- Connecting rod and piston in one, for an oil-free vacuum pump. It rocks by 5.7° each way at 1,400 rpm.
- Datum: centre of the big-end bearing.
- Bearing: 6005 with C4 internal clearance, outer ring 47 mm, 12 mm wide, chamfered 0.5 mm. It must stay tight up to 110 °C.
- Sealing cup: its flange lies on a face 64 mm above the datum and has a 36 mm hole. Its lip hangs 3.5 mm below that face; inside it is 47.5 mm across at the flange.
- Clamp disc on the cup: a boss of 25.8 mm reaches 3.5 mm below the face and must not touch bottom. An M5 screw on the axis ends 49.3 mm above the datum. Clamp force 2 kN.
- Room: a counterweight passes 7 mm from the mid-plane on one side and reaches at most 43 mm from the datum. On the other, beyond 7.5 mm, a fixed wall comes up to 53.5 mm.
- Load: 177 N pull.
- Needed: 40,000 a year.

Low moving mass and 40,000 a year point to die-cast A380. The pull is easily carried: the ribbed shank has about 86 mm² at its pockets, so 177 N gives some 2 MPa.

The hard part is the bearing's seat, because aluminium grows more than steel. From 20 to 110 °C a 47 mm bore gains 47 × 90 × 0.00001 = 0.042 mm on the ring. The eye is bored 0.055 mm tight and shrunk on, so 0.013 mm of grip remains. A ring may be 0.011 mm under size, so the bore must not exceed 46.945 mm. Four stakes on each face, pushed into the ring's chamfers, hold it as well. The eye's outside is 55 mm.

The piston is 45 mm across, 1.25 mm inside the cup's lip. Its underside slopes up from the shank to a thin rim and clears the fixed wall by 1.5 mm.

A recess of 26 × 3.8 mm takes the disc's boss with 0.3 mm below it, so the screw clamps the cup. The M5 thread is 12 mm deep, of which the screw uses about 11.

CAD program (build123d, mm):

```python
"""Rod. The eye is shrunk over its bearing, and staked into the ring's chamfers.

The origin is the eye's centre, Z its axis, and Y points up to the piston.
The stakes are drawn as set; they are made after the bearing is in.
"""

import math
from functools import cache
from build123d import *

BORE = 50
TAP_DRILL, TAP_RUN = {3: 2.5, 4: 3.3, 5: 4.2}, 2.5
STOCK = 0.5
CORE_DRAFT = 2.5
ROD_L, ROD_EYE, ROD_THREAD, PISTON_D, PISTON_T = 64, 55, 12, 45, 3.5
RETAINER_BOSS = 26
RETAINER_BOSS_H = 3.8
STAKES, STAKE = 4, 0.5  # on each face of the rod's eye
ROD_BEARING = (25, 47, 12)
EYE_FIT = 0.055
ON_BASE = (Align.CENTER, Align.CENTER, Align.MIN)
CUT = Mode.SUBTRACT


def peg(at, along, d, length, draft=0, mode=Mode.ADD):
    """A round boss or hole that narrows by its draft."""
    with Locations(Plane(origin=at, z_dir=along).location):
        if draft:
            Cone(d / 2, d / 2 - length * math.tan(math.radians(draft)), length, align=ON_BASE, mode=mode)
        else:
            Cylinder(d / 2, length, align=ON_BASE, mode=mode)


def tapped(at, along, d, depth):
    """A blind metric thread, with its drilled run-out."""
    peg(at, along, d, depth, mode=CUT)
    peg(at, along, TAP_DRILL[d], depth + TAP_RUN, mode=CUT)


def outline(points):
    """A sketch through the corners (x, y) or (x, y, radius)."""
    with BuildSketch() as sketch:
        Polygon(*[p[:2] for p in points], align=None)
        for x, y, radius in (p for p in points if len(p) == 3):
            fillet(sketch.vertices().sort_by_distance((x, y))[0], radius)
    return sketch.sketch


def turned(*points, mode=Mode.ADD):
    """Revolves the section (r, z) about Z."""
    revolve((Plane.XZ * outline(points)).faces(), Axis.Z, mode=mode)


def pocket(face, depth, angle, radius):
    """Sinks the face along its normal, with draft and a rounded floor."""
    with BuildPart() as room:
        extrude(face, depth, taper=angle)
        fillet(room.faces().sort_by(Axis((0, 0, 0), face.normal_at()))[-1].edges(), radius)
    add(room.part, mode=CUT)


@cache
def rod_casting():
    width = ROD_BEARING[2]
    with BuildPart() as piston:
        turned((0, -21), (4.5, -21), (5.5, -9.5, 2), (15, -7), (PISTON_D / 2, -PISTON_T), (PISTON_D / 2, STOCK), (0, STOCK))
    with BuildPart() as rod:
        peg((0, 0, 0), (0, 0, 1), ROD_EYE, width / 2, CORE_DRAFT)
        extrude(outline([(-11, 20), (11, 20), (7, ROD_L - 4), (-7, ROD_L - 4)]), 4, taper=CORE_DRAFT)
        pocket(-(Pos(Z=4) * outline([(-7, 29, 2), (7, 29, 2), (5.7, 42, 2), (-5.7, 42, 2)]).face()), 2.5, 8, 1)
        peg((0, 0, width / 2), (0, 0, -1), ROD_BEARING[1] - STOCK, width / 2, 2, CUT)
        mirror(about=Plane.XY)
        add(Pos(Y=ROD_L) * Rot(X=-90) * piston.part)
        peg((0, ROD_L + STOCK, 0), (0, -1, 0), RETAINER_BOSS - 2 * STOCK, RETAINER_BOSS_H, 6, CUT)
        peg((0, ROD_L - 2, 0), (0, -1, 0), 3.9, 11, 3, CUT)
    return rod.part


def rod_blank():
    with BuildPart() as rod:
        add(rod_casting())
        peg((0, ROD_L, 0), (0, 1, 0), BORE, 2 * STOCK, mode=CUT)
        peg((0, ROD_L, 0), (0, -1, 0), RETAINER_BOSS, RETAINER_BOSS_H, mode=CUT)
        tapped((0, ROD_L - RETAINER_BOSS_H, 0), (0, -1, 0), 5, ROD_THREAD)
        Hole((ROD_BEARING[1] - EYE_FIT) / 2)
    return rod.part


bore, face = (ROD_BEARING[1] - EYE_FIT) / 2, ROD_BEARING[2] / 2
lug = [(bore - STAKE, face), (bore, face - STAKE), (bore + 0.2, face - STAKE), (bore + 0.2, face)]
dent = [(bore + STAKE, face), (bore + STAKE, face - STAKE), (bore + 2 * STAKE, face)]
with BuildPart() as rod:
    add(rod_blank())
    for section, mode in ((lug, Mode.ADD), (dent, CUT)):
        mark = revolve((Plane.XZ * outline(section)).faces(), Axis.Z, 10, mode=Mode.PRIVATE)
        add([Rot(Y=flip) * Rot(Z=40 + k * 360 / STAKES) * mark for flip in (0, 180) for k in range(STAKES)], mode=mode)

result = rod.part
```
